- Needed: 60 a year, one for each tracked carrier. It ties the two track frames together at the front and holds both final drives.
- Datum: the machine's middle (y 0) and the top face of the belly guard (z 0).
- Ends: welded to the inner faces of two uprights at y ±645. Each face is 100 wide and 105 high, from z 0 up; its upright edges are rounded to a radius of 10, which leaves 80 flat.
- Drive brackets are welded to it at y ±417.5, and arms that prop the axle tubes at y ±545. The sprocket axis lies 230 ahead of the beam's middle, at z 75.
- The belly guard is held from below by M8 bolts at y -300, 0 and 300.
- Peak loads on each side, driving forward: 40 kN rearward at the arm, 20 kN forward at the bracket, and 2,200 N m of drive torque.
- In reverse the forces and the torque are as large, but the track pulls the sprocket rearward and down, at 48 degrees to the level. The torque then turns the beam the same way as the downward pull.
- Splashed with mud.

The beam is bent and twisted at once, which calls for a closed section. I take 80 x 80 x 5 square tube in S355, sawn square to 1,290 mm. It covers the 80 mm flat of each upright's face, so the welds at its sides run onto the rounded edges. These fall away only 1.3 mm in the first 5 mm, which the weld fills.

At full pull on both sides each end carries 20 kN, so the moment at the arm is 20 x 0.1 = 2 kN m. With a section modulus of about 33,000 mm3 that is 61 MPa. Driving forward, the pull lies 35 mm above the beam's middle and adds 700 N m to the drive torque. If all of that goes to the nearer end, the shear is 2,900,000 / (2 x 75 x 75 x 5) = 52 MPa.

Reverse is worse. The 20 kN then pull 14.9 kN down, 230 mm ahead of the beam, and 13.4 kN rearward. The twist is 2,200 + 14.9 x 230 - 13.4 x 35 = 5,160 N m, and the shear 92 MPa. The 2 kN m now bend the tube aslant, which puts (1,490,000 + 1,340,000) / 33,000 = 86 MPa on its corners. Together that makes √(86² + 3 x 92²) = 181 MPa, about half of the 355 MPa at which S355 yields, so the tube holds.

The guard's bolts need threads in a tube that nobody can reach into. Three 11 mm holes in the bottom wall take M8 rivet nuts; the 5 mm wall suits their grip. They are drilled in a jig, so that they match the guard.

The part in build123d (millimetres):

```python
"""Axle beam. Carries the drive brackets; the belly guard is bolted under it.

x runs along the beam from its end at the brief's y -645; z = 0 is the tube's middle, 40 above the guard's top face.
"""

from collections import namedtuple
from build123d import *

CUT = Mode.SUBTRACT
RIVET_NUT = (11, 17, 7)
Tube = namedtuple("Tube", "w h wall")
UPPER_TUBE = Tube(60, 60, 4)
CROSS_TUBE = Tube(80, 80, 5)
TRACK_Y = 675
BEAM_INSIDE = TRACK_Y - UPPER_TUBE.w / 2
GUARD_BOLT_Y = (-300, 0, 300)


def peg(d, start, end, mode=Mode.ADD):
    """A round boss or hole between two points."""
    way = Vector(end) - Vector(start)
    add(Solid.make_cylinder(d / 2, way.length, Plane(start, z_dir=way)), mode=mode)


def hollow(tube, x=0):
    with BuildSketch(Plane.YZ.offset(x)) as section:
        RectangleRounded(tube.w, tube.h, 2 * tube.wall)
        RectangleRounded(tube.w - 2 * tube.wall, tube.h - 2 * tube.wall, tube.wall, mode=CUT)
    return section.sketch


with BuildPart() as piece:
    extrude(hollow(CROSS_TUBE), amount=2 * BEAM_INSIDE)
    for y in GUARD_BOLT_Y:
        peg(RIVET_NUT[0], (BEAM_INSIDE + y, 0, 0), (BEAM_INSIDE + y, 0, -CROSS_TUBE.h), CUT)

result = piece.part
```
